- Joins the spinning bell of a drone motor to its two bearings.
- Datum: the underside of the lower bearing, z up.
- Stack, with 12 mm bores (the spacer's is 12.2): bearing 0 to 8, spacer 8 to 25.5, bearing 25.5 to 33.5, bell 33.5 to 46.5.
- The bearings' inner rings are 17.1 mm across. Their outer rings must not be touched.
- Below the datum is a hole 22 mm across; electronic parts begin 9.6 mm down.
- Propeller and magnets both sit on the bell, so drive torque doesn't pass through this part. Thrust does: 156 N upward, at up to 4,000 rpm.
- The bell is fitted last, from above, and comes off for service. Fitting it must not load the balls.
- Damp, with pesticide mist. 8,000 a year.

With no torque to carry, this is a headed pin that clamps a stack. The 16 mm head, 2.5 mm thick, sits under the lower inner ring and touches nothing else. An M5 screw in the top pulls the bell down onto the rings and spacer, so the clamping force runs from bell to head through the inner rings only. The thread is 20 mm deep, for a screw long enough to draw the bell on without hammering through the balls.

The journal is ground to 12.01 mm, a light press in the 12 mm bores, so the rings can't creep. It ends 0.5 mm below the bell's top, so the screw's washer presses on the bell and not on the shaft. A grinding wheel can't produce a sharp corner where the journal meets the head, so a relief groove is turned there first, 1 mm wide and 0.2 mm deep. Without it the lower ring, whose own chamfer may be only 0.3 mm, could sit on the wheel's radius and not on the head. The groove leaves that ring 7 mm of journal to grip, and 1.8 mm of wall round the hole in the foot.

Stainless 303 resists the mist and turns freely from bar. An 8 mm hole, 21 mm deep, is drilled up from the foot to save weight.

The part in FreeCAD (millimetres):

```python
"""Rotor shaft, z up. The brief's datum, the underside of the lower bearing, is at z = 43.5 here, and the bell's top at z = 90."""

import math

import FreeCAD as App
import Part
from FreeCAD import Vector

DOWN = Vector(0, 0, -1)
UP = Vector(0, 0, 1)


def tan(degrees):
    return math.tan(math.radians(degrees))


PITCH = {3: 0.5, 4: 0.7, 5: 0.8, 6: 1}
BEARING_ZS = (43.5, 69)
CAP_PILOT_TOP = 90


def drill_body(at, along, d, depth):
    """A drilled hole with its pointed end; depth is that of the full diameter."""
    r = d / 2
    tip = Part.makeCone(r, 0, r / tan(59), at + along * depth, along)
    return Part.makeCylinder(r, depth, at, along).fuse(tip)


def tapped(at, along, d, depth):
    drill = drill_body(at, along, d - PITCH[d], depth + 2 * PITCH[d])
    return drill.fuse(Part.makeCylinder(d / 2, depth, at, along))


SHAFT_D, SHAFT_HEAD_D, SHAFT_FOOT, SHAFT_TOP = 12.01, 16, BEARING_ZS[0] - 2.5, CAP_PILOT_TOP - 0.5
RELIEF_W, RELIEF_R = 1, SHAFT_D / 2 - 0.2  # the grinding wheel runs out in this groove, so that the lower ring sits on the head
SHAFT_HOLE = tapped(Vector(0, 0, SHAFT_TOP), DOWN, 5, 20)  # its screw is long enough to draw the bell on, with no load on the balls
SHAFT_HOLLOW = drill_body(Vector(0, 0, SHAFT_FOOT), UP, 8, 21)


def make_rotor_shaft():
    relief_top = BEARING_ZS[0] + RELIEF_W
    chamfer_z = SHAFT_TOP - 0.5
    head = Part.makeCylinder(SHAFT_HEAD_D / 2, BEARING_ZS[0] - SHAFT_FOOT, Vector(0, 0, SHAFT_FOOT))
    relief = Part.makeCylinder(RELIEF_R, RELIEF_W, Vector(0, 0, BEARING_ZS[0]))
    body = Part.makeCylinder(SHAFT_D / 2, chamfer_z - relief_top, Vector(0, 0, relief_top))
    chamfer = Part.makeCone(SHAFT_D / 2, SHAFT_D / 2 - 0.5, 0.5, Vector(0, 0, chamfer_z))
    shaft = head.multiFuse([relief, body, chamfer]).removeSplitter()
    return shaft.cut(SHAFT_HOLE).cut(SHAFT_HOLLOW).removeSplitter()


result = make_rotor_shaft()
Part.show(result)
```
